At the top of a lift tower a folded bracket holds the belt's idler between two upright channels, and this part fills the gap on each side. Measured from the tower's centre line, the bracket's 3 mm side ends at 21 mm and the channel's web begins at 27 mm; two M3 screws, one 10 mm above the other, pass through slots in the web and this part into threads in the bracket, which is slid up or down to tension the belt. The bracket's side is 20 mm wide and the channel 31 mm inside. The idler pulls down with up to 110 N a side plus the belt's preload, and 20 pieces are needed a year.

Without something solid in the gap, the screws would bend the bracket's 3 mm sides outward and never clamp. The gap is 6 mm, so 6 mm aluminium plate fills it as it comes, with no facing.

I make it one plate with both holes, not two loose sleeves. It is a single piece to hold in place during assembly, and it spreads the clamping over 22 x 14 mm. That outline stays inside the bracket's 20 mm width and well clear of the channel's flanges.

The holes are 3.4 mm and round, since the plate moves with the bracket; only the channel needs slots. The joint holds by friction. At some 1 kN from each screw and a coefficient of 0.15, two screws hold about 300 N, which leaves room for the preload above 110 N.

The plate is cut, drilled and tumbled, so that no burr keeps the faces apart.

The part in CadQuery (millimetres):

```python
"""Head spacer. Its origin lies on the bracket's side, midway between the two screws; x runs up the tower, and z outward to the channel's web."""

import cadquery as cq

SIDES = (1, -1)
CLEAR = {2: 2.4, 2.5: 2.9, 3: 3.4, 4: 4.5, 5: 5.5}
TOWER_HALF = 29
CHANNEL_T = 2
HEAD_W = 42
HEAD_SCREW_Z = (738, 748)

WEB_IN = TOWER_HALF - CHANNEL_T
span = HEAD_SCREW_Z[1] - HEAD_SCREW_Z[0]
width = 14
thickness = WEB_IN - HEAD_W / 2
end = 6
hole = CLEAR[3]

result = (
    cq.Workplane("XY")
    .box(span + 2 * end, width, thickness, centered=(True, True, False))
    .edges("|Z")
    .fillet(min(end, width / 2) - 1)
    .faces(">Z")
    .workplane(origin=(0, 0, thickness))
    .pushPoints([(s * span / 2, 0) for s in SIDES])
    .hole(hole)
)
```
